Two aluminium mast tubes slide in each other and must neither rattle nor scrape. Design the guide that lines the wider tube's mouth; two of them, one turned half round, share the job. Zero is the mouth, and distances run down.

The wider tube is 45.6 x 27.6 mm inside with a 1.5 mm wall. The inner one is 43 x 25 mm outside, with its broad faces curved to 46 mm radius, and wants 0.3 mm of play a side. In the middle of each narrow side the wider tube has 4 mm holes at 16 and 36. On one of these sides a 6 mm lock pin comes through at 61. It ends in a 120° cone, 1.56 mm long. Once a finger has pressed it flush with the wider tube's outside, it must ride back under that tube as the mast goes down.

When locked, the inner tube's end is at 68, with a wider foot below it. That foot needs a stop 1.5 mm further up. Pulling the mast's handle presses up to 850 N on the mouth, forward or backward. The guide goes in after the tubes are finished. 6,000 a year.

Between the tubes there are 1.3 mm a side. Less the 0.3 mm of play, that leaves 1 mm, and the liner takes 0.95 mm of it. Acetal slides dry on aluminium and can be moulded that thin.

Each shoe wraps one narrow side and runs on over the curved faces, but ends 6 mm short of the middle. The two therefore leave 12 mm free, so each can be moved inward, slid down the mouth and pushed outward into place. Two studs, 4.18 mm across, then press into the tube's 4 mm holes and end flush with its outside. A 1 mm flange covers the tube's cut end.

Below the mouth the shoe is 66.5 mm long, so its lower end meets the foot 1.5 mm after the lock. A slot 7 mm wide lets the pin through at 61 mm and runs out through the lower end; the opposite shoe has it too and needs no mould of its own.

A closed hole wouldn't let the pin go again. With the pin flush, its cone reaches 1.56 mm in from the tube's outside, but the shoe's inner face lies 1.5 + 0.05 + 0.95 = 2.5 mm in. The pin's full 6 mm still stands 0.94 mm deep in the shoe and would catch on a hole's lower edge. Through the slot it slides down and out, while its cone rides under the tube. The foot stops against the rest of the lower end.

If 850 N rests on only 20 mm of length, that is 850 / (20 × 31) = 1.4 MPa.

The model, in FreeCAD:

```python
"""Upper shoe."""

import FreeCAD as App
import Part
from FreeCAD import Vector
import math

MAST_W, MAST_D, MAST_ARC, MAST_WALL, MAST_STEP = 43, 25, 46, 1.5, 2.8  # the top tube; each further one is a step larger all round
OUTER_TUBE, MIDDLE_TUBE, TOP_TUBE = (-371.1, -6), (-89, 279), (211, 549)
LOCK_AT = 7
OVERTRAVEL = 1.5  # from where a stage locks to its stop
SHOE_STUDS = (16, 36)
SHOE_STUD_D = 4
SHOE_PRESS = 0.18
SHOE_T = 0.95
SHOE_FLANGE = 1
SHOE_GAP = 6
GLIDE_PLAY = 0.3
LOCK_D = 6


def mast_section(step, play=0, z=0):
    """The lens-shaped section of a mast tube: 0 is the top tube, 2 the outer one."""
    grow = step * MAST_STEP + play
    side, arc, radius = MAST_W / 2 + grow, MAST_ARC + grow, max(1.5 + grow, 0.4)
    offset = MAST_ARC - MAST_D / 2
    # centre of the corner rounding, and where it meets the large arc
    cx = side - radius
    cy = math.sqrt((arc - radius) ** 2 - cx ** 2) - offset
    angle = math.atan2(cy + offset, cx)
    tx, ty = arc * math.cos(angle), arc * math.sin(angle) - offset
    mx, my = cx + radius * math.cos(angle / 2), cy + radius * math.sin(angle / 2)
    top = arc - offset
    curves = [
        Part.Arc(Vector(tx, ty, z), Vector(0, top, z), Vector(-tx, ty, z)),
        Part.Arc(Vector(-tx, ty, z), Vector(-mx, my, z), Vector(-side, cy, z)),
        Part.LineSegment(Vector(-side, cy, z), Vector(-side, -cy, z)),
        Part.Arc(Vector(-side, -cy, z), Vector(-mx, -my, z), Vector(-tx, -ty, z)),
        Part.Arc(Vector(-tx, -ty, z), Vector(0, -top, z), Vector(tx, -ty, z)),
        Part.Arc(Vector(tx, -ty, z), Vector(mx, -my, z), Vector(side, -cy, z)),
        Part.LineSegment(Vector(side, -cy, z), Vector(side, cy, z)),
        Part.Arc(Vector(side, cy, z), Vector(mx, my, z), Vector(tx, ty, z)),
    ]
    return Part.Face(Part.Wire([c.toShape() for c in curves]))


def tube_side(step):
    return MAST_W / 2 + step * MAST_STEP


TUBES = (TOP_TUBE, MIDDLE_TUBE, OUTER_TUBE)
LOCK_HOLE = LOCK_D + 0.5


def shoe_length(step):
    return TUBES[step + 1][1] - TUBES[step][0] - OVERTRAVEL


step = 0

length, back = shoe_length(step), tube_side(step) + GLIDE_PLAY + SHOE_T
draft = MAST_W * math.tan(math.radians(0.52))


def drafted(low, high):
    """The drafted block between low and high that bounds the shoe."""
    corners = [(SHOE_GAP, low), (SHOE_GAP + MAST_W, low + draft), (SHOE_GAP + MAST_W, high - draft), (SHOE_GAP, high)]
    points = [Vector(x, MAST_D, z) for x, z in corners]
    return Part.Face(Part.makePolygon(points + points[:1])).extrude(Vector(0, -2 * MAST_D, 0))


shoe = mast_section(step + 1, -0.3).extrude(Vector(0, 0, SHOE_FLANGE))
shoe = shoe.common(drafted(0, SHOE_FLANGE))
shoe = shoe.fuse(mast_section(step, GLIDE_PLAY + SHOE_T, -length).extrude(Vector(0, 0, length + SHOE_FLANGE / 2)))
shoe = shoe.cut(mast_section(step, GLIDE_PLAY, -length).extrude(Vector(0, 0, length + SHOE_FLANGE)))
shoe = shoe.common(drafted(-length, SHOE_FLANGE))

studs = []
for down in SHOE_STUDS:
    stud = Part.makeCylinder((SHOE_STUD_D + SHOE_PRESS) / 2, MAST_WALL + 0.2, Vector(back - 0.2, 0, -down), Vector(1, 0, 0))
    rim = [e for e in stud.Edges if e.CenterOfMass.x > back + MAST_WALL - 0.01]
    studs.append(stud.makeChamfer(0.3, rim))
shoe = shoe.multiFuse(studs).removeSplitter()

half, lock = (LOCK_HOLE + 0.5) / 2, LOCK_AT - OVERTRAVEL - length
slot = Part.makeBox(2 * SHOE_T, 2 * half, lock + half + length + 1, Vector(back - 2 * SHOE_T, -half, -length - 1))
corners = [e for e in slot.Edges if e.BoundBox.XLength > SHOE_T and e.CenterOfMass.z > lock]
slot = slot.makeFillet(half - 0.5, corners)
shoe = shoe.cut(slot)  # open below, so that the lock pin slides out once it is flush

result = shoe.removeSplitter()
Part.show(result)
```
